A welding cell stands on four legs of 80 × 80 × 4 mm square tube, and each needs a foot that spreads its load on a concrete floor and lets an M12 anchor hold it down. Taking the leg's centre as datum, the anchor has to go in beyond the leg's front or rear face, where a drill can reach it from above; the worst leg presses down with about 10 kN. The tube is shut at its top and the whole frame is painted after welding, so air must be able to leave the leg; 480 feet are needed a year.

The tube's end has only about 1,200 mm² of steel, which would press on the concrete with some 8 MPa. A plate of 100 × 150 mm brings 10 kN down to about 0.7 MPa. I laser-cut it from 10 mm S235, which welds directly to the leg.

The plate is not centred. It stands 10 mm out at the sides, 20 mm at one end and 50 mm at the other, and this toe takes the anchor. The 14 mm hole lies 68 mm from the leg's centre, so 28 mm remain to the tube's face for washer and spanner. Floor pressure bends the toe: 67 N/mm over 50 mm makes 84 Nm at the leg, or 50 MPa in the 10 mm plate.

A second 14 mm hole under the leg's centre vents the tube. The corners are rounded to 12 mm.

The model, in build123d:

```python
"""Foot."""

import math
from types import SimpleNamespace as Sizes
from build123d import *

LEG = 80
FOOT = Sizes(wide=100, long=150, thick=10, toe=50)
Z = Vector(0, 0, 1)
CUT = Mode.SUBTRACT


def polar(r, degrees, z=0.0, at=(0, 0)):
    return Vector(at[0] + r * math.cos(math.radians(degrees)), at[1] + r * math.sin(math.radians(degrees)), z)


def band(corners):
    """An outline drawn like a belt round corners (x, y, radius), counter-clockwise; a negative radius is hollow."""
    if len(corners) == 1:
        return Face(Wire.make_circle(corners[0][2], Plane((*corners[0][:2], 0))))
    pairs = list(zip(corners, corners[1:] + corners[:1]))
    out = [math.degrees(math.atan2(b[1] - a[1], b[0] - a[0]) - math.acos((a[2] - b[2]) / math.dist(a[:2], b[:2]))) for a, b in pairs]
    edges = []
    for k, (a, b) in enumerate(pairs):
        sweep = (out[k] - out[k - 1]) % 360 - 360 * (a[2] < 0)
        if a[2]:
            edges.append(Edge.make_three_point_arc(*(polar(a[2], out[k - 1] + sweep * f, at=a) for f in (0, 0.5, 1))))
        edges.append(Edge.make_line(polar(a[2], out[k], at=a), polar(b[2], out[k], at=b)))
    return Face(Wire(edges))


def oblong(x0, x1, y0, y1, r=0):
    return [(x0 + r, y0 + r, r), (x1 - r, y0 + r, r), (x1 - r, y1 - r, r), (x0 + r, y1 - r, r)]


def slab(corners, z0, z1, on=Plane.XY, draft=0, mode=Mode.ADD):
    """Extrudes an outline from z0 to z1, narrowing by its draft."""
    on = on.offset(z0)
    if z1 < z0:
        on, corners = Plane(on.origin, on.x_dir, -on.z_dir), [(x, -y, r) for x, y, r in corners[::-1]]
    return add(on * extrude(band(corners), abs(z1 - z0), Z, taper=draft, mode=Mode.PRIVATE), mode=mode)


def block(x0, x1, y0, y1, z0, z1, r=0, mode=Mode.ADD):
    return slab(oblong(min(x0, x1), max(x0, x1), min(y0, y1), max(y0, y1), r), z0, z1, mode=mode)


def disc(d, z0, z1, at=(0, 0), on=Plane.XY, mode=Mode.ADD):
    return slab([(*tuple(at)[:2], d / 2)], z0, z1, on, mode=mode)


with BuildPart() as p:
    block(-FOOT.wide / 2, FOOT.wide / 2, -LEG / 2 - FOOT.toe, FOOT.long - LEG / 2 - FOOT.toe, 0, FOOT.thick, 12)
    for y in (-LEG / 2 - FOOT.toe / 2 - 3, 0):  # for the floor anchor, and to vent the leg
        disc(14, 0, FOOT.thick, (0, y), mode=CUT)

result = p.part
```
